This is the base of a small indoor tracked robot. Origin: middle of its top face, x left, y rear, z up; the floor is at z -52.

Two 33 mm gearmotors, 48 mm long, lie inside with their faces at x ±36.5. The left one is centred at y 49, z -20. Its shaft is at y 55, z -22.2, in a 9 mm bush standing 2 mm proud. Three M3 threads sit on a 25 mm circle, 60, 180 and 300 degrees from the shaft. The left idler's M4 axle crosses at y -51.5, z -22.2, and must slide 2 mm each way. The right side is this turned half round about z.

On top stand M3 pillars at (±28.5, ±59) and a battery box with M3 screws at (0, -15) and (0, 21) and a moulding stub at (0, 3).

Stay within x ±40 and above z -40. A wheel can push up 19 N at x 71. We need 3,000 a year.

The wheels hang outside the side walls, so walls and top are best made as one piece. I take 2 mm 5052-H32 sheet, laser-cut and bent, which needs no mould at 3,000 a year.

Four tabs, each 44 mm long, reach 37 mm down and cover the motors' full height. A wheel's 19 N acts 42.5 mm outside the pillar slots, which leave 13 mm of the top beside a tab: 19 × 42.5 / (13 × 2² / 6) = 93 MPa, half the sheet's yield. Relief slots 2 mm wide run past the bend lines, so the tabs fold without tearing the top.

The bush has a 10 mm hole with 0.5 mm all round; the three countersunk screws centre the motor instead. The idler's slot is 4.3 × 8.3 mm, which gives its axle 2 mm each way.

The pillars stand in slots 33 mm long, so they can be moved for other builds. An 8 mm hole clears the box's moulding stub. Further holes are spare.

The part in build123d (millimetres):

```python
"""Chassis. z = 0 on the top face."""

import math
from build123d import *

M3_CLEAR, M3_CSK, M4_CLEAR = 3.4, 5.8, 4.3
PITCH = 8.3
GROUSER_H = 3.3
TEETH = 20
PITCH_R = PITCH / 2 / math.sin(math.pi / TEETH)
AXLE_Z = PITCH_R + GROUSER_H
SPROCKET_Y, IDLER_Y = 55, -51.5               # on the left side
TAKE_UP = 2                                   # the idler's axle slides so far each way to set the track's sag
SHEET, BEND_R = 2, 2
CHASSIS_L, CHASSIS_W, CHASSIS_Z = 146, 77, 52
TAB_Y0, TAB_Y1, TAB_H, TAB_R = 27, 71, 37, 8
RELIEF_W, RELIEF_DEPTH = 2, 5.5
PILLAR_X = 28.5
SLOT_Y0, SLOT_Y1 = 31, 64
INNER_SLOT_X = 14
SPARE_HOLES = [(22.5, -57, 4), (22.5, -62.5, 2.5), (22.5, -43, 3), (22.5, -32, 3), (28.5, -14, 3.4), (21.5, 62, 2.5), (21.5, 42, 2.5)]
SPRUE_HOLE = 8                                # under the stub of the battery box's sprue
TAB_OUT, TAB_IN = CHASSIS_W / 2, CHASSIS_W / 2 - SHEET
MOTOR_Y, MOTOR_Z = 49, 32
SHAFT_U, SHAFT_V = SPROCKET_Y - MOTOR_Y, AXLE_Z - MOTOR_Z
BUSH_D = 9
BUSH_HOLE = BUSH_D + 1
MOTOR_PCD = 25
MOTOR_HOLES = [(MOTOR_PCD / 2 * math.cos(a), MOTOR_PCD / 2 * math.sin(a))
               for a in (math.atan2(SHAFT_V, SHAFT_U) + math.radians(d) for d in (60, 180, 300))]
BOX_Y = 3
BOX_SCREW_Y = 18
CHASSIS_SLOTS = [(i * PILLAR_X, j) for i in (-1, 1) for j in (-1, 1)] + [(i * INNER_SLOT_X, 1) for i in (-1, 1)]
CHASSIS_HOLES = [(i * x, y, d) for x, y, d in SPARE_HOLES for i in (-1, 1)] + [(0, BOX_Y + j * BOX_SCREW_Y, M3_CLEAR) for j in (-1, 1)] + [(0, BOX_Y, SPRUE_HOLE)]
BEND_X = TAB_IN - BEND_R


def chassis_top():
    """The flat top with its slots and holes; the four tabs spring from x = +-BEND_X."""
    with BuildSketch() as top:
        RectangleRounded(2 * BEND_X, CHASSIS_L, CHASSIS_L / 2 - TAB_Y1)
        Rectangle(CHASSIS_W, 2 * (TAB_Y0 - RELIEF_W))
        with GridLocations(CHASSIS_W, 2 * TAB_Y0 - RELIEF_W, 2, 2):
            SlotOverall(2 * RELIEF_DEPTH, RELIEF_W, mode=Mode.SUBTRACT)
        with Locations(*[(x, j * (SLOT_Y0 + SLOT_Y1) / 2) for x, j in CHASSIS_SLOTS]):
            SlotOverall(SLOT_Y1 - SLOT_Y0, M3_CLEAR, rotation=90, mode=Mode.SUBTRACT)
        for x, y, d in CHASSIS_HOLES:
            with Locations((x, y)):
                Circle(d / 2, mode=Mode.SUBTRACT)
    return top.sketch


with BuildPart(mode=Mode.PRIVATE) as tabs:  # the left pair
    for y in (TAB_Y1, -TAB_Y0):
        with BuildSketch(Plane.XZ.offset(-y)):
            with Locations((BEND_X, -SHEET - BEND_R)):
                Circle(BEND_R + SHEET)
                Circle(BEND_R, mode=Mode.SUBTRACT)
                Rectangle(TAB_H, TAB_H, align=(Align.MIN, Align.MIN), mode=Mode.INTERSECT)
            with Locations((TAB_IN, -TAB_H)):
                Rectangle(SHEET, TAB_H - SHEET - BEND_R, align=(Align.MIN, Align.MIN))
        extrude(amount=TAB_Y1 - TAB_Y0)
    fillet(tabs.edges().filter_by(Axis.X).group_by(Axis.Z)[0], TAB_R)
    with Locations(Plane.YZ.offset(TAB_OUT)):
        with Locations((SPROCKET_Y, AXLE_Z - CHASSIS_Z)):
            Hole(BUSH_HOLE / 2, SHEET)
        with Locations(*[(MOTOR_Y + u, MOTOR_Z + v - CHASSIS_Z) for u, v in MOTOR_HOLES]):
            CounterSinkHole(M3_CLEAR / 2, M3_CSK / 2, SHEET, 90)
    with BuildSketch(Plane.YZ.offset(TAB_IN)), Locations((IDLER_Y, AXLE_Z - CHASSIS_Z)):  # slot in which the idler's axle slides along y
        SlotCenterToCenter(2 * TAKE_UP, M4_CLEAR)
    extrude(amount=SHEET, mode=Mode.SUBTRACT)
with BuildPart() as chassis:
    extrude(chassis_top(), amount=-SHEET)
    with PolarLocations(0, 2):
        add(tabs.part)

result = chassis.part
```
